- Hinge-side upright of an inset, framed cupboard door, 258 x 498 mm, weighing a little over 1 kg. 4,000 a year.
- Datum: the door's hinge edge, its back face and mid-height. The case upright is 3 mm beyond the edge.
- Two bought hinges at ±167 mm. Each has a 35 mm cup, 11.5 mm deep, centred 23.5 mm in, with screws at ±24 mm from it, 29.5 mm in.
- The door swings 95 degrees about a line 8.8 mm in from the edge and 8.6 mm in front of the back.
- Top and bottom rails: 18 mm thick, a 38 mm flat and a 12 mm moulded edge, with tenons 18 mm long, 34 mm high and 5.8 mm thick.
- Panel: 9 mm thick, flush with the back, its 4.5 mm tongue reaching 5 mm into the frame.
- Steam; painted doors on show.

The swing decides the outer edge. A square front corner would sweep a 12.9 mm radius, and the upright is only 11.8 mm from the pivot. A 2 mm bevel on that corner cuts the sweep to 11.6 mm, so the door just clears.

The stile is pine, 498 mm long, 18 mm thick and 50 mm wide, run with the same moulded edge as the rails. The cup bores are 35.3 mm across, to leave room for paint, and 12 mm deep. They keep 6 mm of wood under the flat face and about 2.8 mm where the moulded edge falls away, and they stop nearly 3 mm short of the panel groove.

At each end the moulded edge is cut away and mitred, over an open mortise 18.2 mm deep. The mortises end about 27 mm from the cup bores, so hinge and joint don't weaken each other. The groove is 6 mm deep, which gives the panel's tongue 1 mm of room.

CAD program (CadQuery, mm):

```python
"""Hinge stile."""

import math

import cadquery as cq

BOARD = 18
LOWER_H = 504
PILOT = 2.5
PILOT_DEEP = 14
FIT, PLAY = 0.2, 0.5  # a fit for glued grooves and mortises, play where something else locates the piece
GAP = 3
DOOR_FLAT = 38
EDGE_W, EDGE_BEVEL, EDGE_DROP = 12, 3.5, 5
PANEL_T = 9
TONGUE = 4.5
GROOVE = 6
TENON_T, TENON_L, TENON_SHOULDER = 6, 18, 4
HINGE_BEVEL = 2  # lets the hinge edge swing past the frame
DOOR_H = LOWER_H - 2 * GAP
HIGH_H = (LOWER_H - 4 * GAP) / 3
CUP_D = 35
CUP_DEEP = 11.5
CUP_AT = 26.5
CUP_SCREWS = 48
CUP_SCREW_AT = 32.5
CUP_BORE = CUP_D + 0.3  # 35.1 once it is painted
HINGES_UP = [-(HIGH_H + GAP), HIGH_H + GAP]
SIDES = (-1, 1)


def frame_section(flat, bevel):
    """Flat face, then a bevel and a shallow cove down toward the panel's groove."""
    inner, back_lip = flat + EDGE_W, PANEL_T - TONGUE - FIT
    cove = [(inner, BOARD - EDGE_DROP), (flat + EDGE_BEVEL, BOARD - EDGE_BEVEL)]

    # the cove starts level at the inner edge
    run, rise = cove[0][0] - cove[1][0], cove[1][1] - cove[0][1]
    radius = (run**2 + rise**2) / (2 * rise)
    half = math.atan2(rise, run)
    cove_mid = (cove[0][0] - radius * math.sin(half), cove[0][1] + radius * (1 - math.cos(half)))

    return (
        cq.Workplane("YZ")
        .moveTo(*cove[1])
        .lineTo(flat, BOARD)
        .lineTo(bevel, BOARD)
        .lineTo(0, BOARD - bevel)
        .lineTo(0, 0)
        .lineTo(inner, 0)
        .lineTo(inner, back_lip)
        .lineTo(inner - GROOVE, back_lip)
        .lineTo(inner - GROOVE, PANEL_T)
        .lineTo(inner, PANEL_T)
        .lineTo(*cove[0])
        .threePointArc(cove_mid, cove[1])
        .close()
    )


def frame_stile(height, flat, bevel):
    """The moulded edge is cut away and mitred at each end, over an open mortise."""
    foot = height / 2 - flat
    mitre = (
        cq.Workplane("XY")
        .polyline([(foot, flat), (height, flat), (height, flat + EDGE_W), (foot - EDGE_W, flat + EDGE_W)])
        .close()
        .extrude(BOARD)
    )
    mortises = (
        cq.Workplane("XZ", origin=(0, flat, 0))
        .pushPoints([(s * height / 2, BOARD / 2) for s in SIDES])
        .slot2D(2 * (flat - TENON_SHOULDER) + TENON_T, TENON_T)
        .extrude(TENON_L + FIT)
    )
    return (
        frame_section(flat, bevel)
        .extrude(height / 2, both=True)
        .cut(mitre)
        .cut(mitre.mirror("YZ"))
        .cut(mortises)
    )


# for 35 mm hinge cups
cups = (
    cq.Workplane("XY")
    .pushPoints([(x, CUP_AT - GAP) for x in HINGES_UP])
    .circle(CUP_BORE / 2)
    .extrude(CUP_DEEP + PLAY)
)
pilots = (
    cq.Workplane("XY")
    .pushPoints([(x + s * CUP_SCREWS / 2, CUP_SCREW_AT - GAP) for x in HINGES_UP for s in SIDES])
    .circle(PILOT / 2)
    .extrude(PILOT_DEEP + PLAY)
)

result = frame_stile(DOOR_H, DOOR_FLAT, HINGE_BEVEL).cut(cups).cut(pilots)
```
